A magnetic coupling turns the wafer in a vacuum chamber. Design the belt pulley that drives its outer rotor and closes that rotor from below. Heights are from the underside of the lower bearing.

- Rotor: aluminium, outside thread M66x1 from 3.5 to 14 mm, plain neck of 64.6 mm above it, shoulder at 24.5 mm.
- The pulley must clamp bearings and magnets upward, through the bearing's outer ring (58 mm outside). The inner ring, 50 mm across, stands still.
- Belt: round, 4 mm, centred at 10 mm. The motor's pulley has a 26 mm pitch diameter and turns at 200 rpm. The rotor needs at least 60 rpm and 1.5 N m.
- A proximity sensor at radius 46.5 mm, its face 23.2 mm up and looking down, needs one steel mark per turn.
- Room: radius 42 mm except for the mark, and 5 mm below the bearing.

It stays on during a 150 °C bake, so no glue. Ten a year.

A pitch diameter of 78 mm gives 3:1, so 200 rpm becomes 67 rpm. At 1.5 N m the belt pulls with 1.5/0.039 = 38 N. The groove is a vee with a flat floor, in a rim 80 mm across.

The pulley is turned from brass. Brass is not magnetic, which matters around the magnets, and it does not seize on an aluminium thread as aluminium would.

It screws onto the rotor's M66x1 thread. A lip at the bottom, 54 mm inside, bears on the outer 2 mm of the bearing and stays 2 mm clear of the still inner ring. The top ends at 24 mm, half a millimetre short of the rotor's shoulder, so all the clamping force goes through the bearings and magnets.

One M4 hole, 19 mm up, takes a lock screw. It lies above the rotor's thread, so the screw presses on the plain neck. The screw's head stands out under the sensor and serves as the steel mark.

CAD program (build123d, mm):

```python
"""Rotor pulley."""

from math import copysign
from build123d import *

EDGE = 0.8  # chamfer of turned rims
TAP_RUN_OUT = 2.5
VENT_PORT = 16.66
AIR_PORT = 9.73
HOUSING_SHOULDER = 28
BELT_Z = 38
BELT_D = 4
BIG_PULLEY = 78
PULLEY_H = 24
INDEX_Z = 47
STAINLESS = "stainless steel 304L"
CUT = Mode.SUBTRACT
ALONG_X = Rot(0, 90, 0)
PITCH = {3: 0.5, 4: 0.7, 5: 0.8, 6: 1, 8: 1.25, 10: 1.5, 12: 1.75, 16: 2, AIR_PORT: 0.907, VENT_PORT: 1.337}
PIECES = {}


def listed(entry):
    """Enters a piece in the parts list, under the name of its function."""
    def enter(make):
        folder = make.__name__.removeprefix("make_")
        words = [w.upper().replace("X", "x") if w[-1].isdigit() else w for w in folder.capitalize().split("_")]
        PIECES[" ".join(words)] = entry if "bought" in entry else {"folder": folder, **entry}
        return make
    return enter


def made(material=STAINLESS, finish="stainless", **more):
    return listed({"material": material, "finish": finish, **more})


def thread(is_male, d, start, end, pitch):
    start, end = [list(p) if isinstance(p, tuple) else [0, 0, p] for p in (start, end)]
    return {"male": is_male, "d": d, "pitch": pitch or PITCH[d], "from": start, "to": end}


def female(d, start, end, pitch=None):
    return thread(False, d, start, end, pitch)


def core(d, pitch=None):
    """The drill for a tapped hole."""
    steps = 10 if d <= 13 else 4
    return round(steps * (d - (pitch or PITCH[d]))) / steps


def up(z):
    return Pos(0, 0, z)


def outline(points, plane=Plane.XY):
    area = sum(a[0] * b[1] - b[0] * a[1] for a, b in zip(points, [*points[1:], points[0]]))
    with BuildSketch(plane, mode=Mode.PRIVATE) as sketch:
        Polygon(*(points if area > 0 else points[::-1]), align=None)
    return sketch.sketch


def turn(points, arc=360, mode=Mode.ADD):
    """Feature: a half section of (radius, z), revolved about z."""
    revolve(outline(points, Plane.XZ), Axis.Z, arc, mode=mode)


def boss(d, z0, z1, at=((0, 0),), mode=Mode.ADD):
    """Feature: a cylinder from z0 to z1 at each (x, y)."""
    with Locations(*[(x, y, (z0 + z1) / 2) for x, y in at]):
        Cylinder(d / 2, abs(z1 - z0), mode=mode)


def bore(d, z0, z1, at=((0, 0),)):
    boss(d, z0, z1, at, CUT)


def blind_thread(d, mouth, end, at=((0, 0),), pitch=None):
    """Feature: tapped holes, whose core runs on under the thread."""
    bore(d, mouth, end, at)
    bore(core(d, pitch), mouth, end + copysign(TAP_RUN_OUT * (pitch or PITCH[d]), end - mouth), at)


def rim(d, z0, z1, edge=EDGE):
    """Section points of a turned rim with both edges chamfered, from z0 up to z1."""
    return [(d / 2 - edge, z0), (d / 2, z0 + edge), (d / 2, z1 - edge), (d / 2 - edge, z1)]


DRIVE_BEARING_D = 58
PULLEY_SEAT = 66


def belt_groove(pitch_d, z):
    """Feature: a flat-bottomed vee for the round belt."""
    root = (pitch_d - BELT_D) / 2
    turn([(root, z - 1.5), (root + 8, z - 4.5), (root + 8, z + 4.5), (root, z + 1.5)], mode=CUT)


@made("brass C360", "brass", threads=[female(PULLEY_SEAT, TAP_RUN_OUT, PULLEY_H, 1)])
def make_rotor_pulley():
    with BuildPart() as part:
        turn([(0, -2), *rim(BIG_PULLEY + 2, -2, PULLEY_H), (0, PULLEY_H)])
        blind_thread(PULLEY_SEAT, PULLEY_H, TAP_RUN_OUT, pitch=1)
        bore(DRIVE_BEARING_D - 4, -2, 0)  # its lip shuts the bearings into the rotor
        belt_groove(BIG_PULLEY, BELT_Z - HOUSING_SHOULDER)
        with Locations(up(INDEX_Z - HOUSING_SHOULDER) * ALONG_X):
            bore(4, 0, BIG_PULLEY)
    return part.part


result = make_rotor_pulley()
```
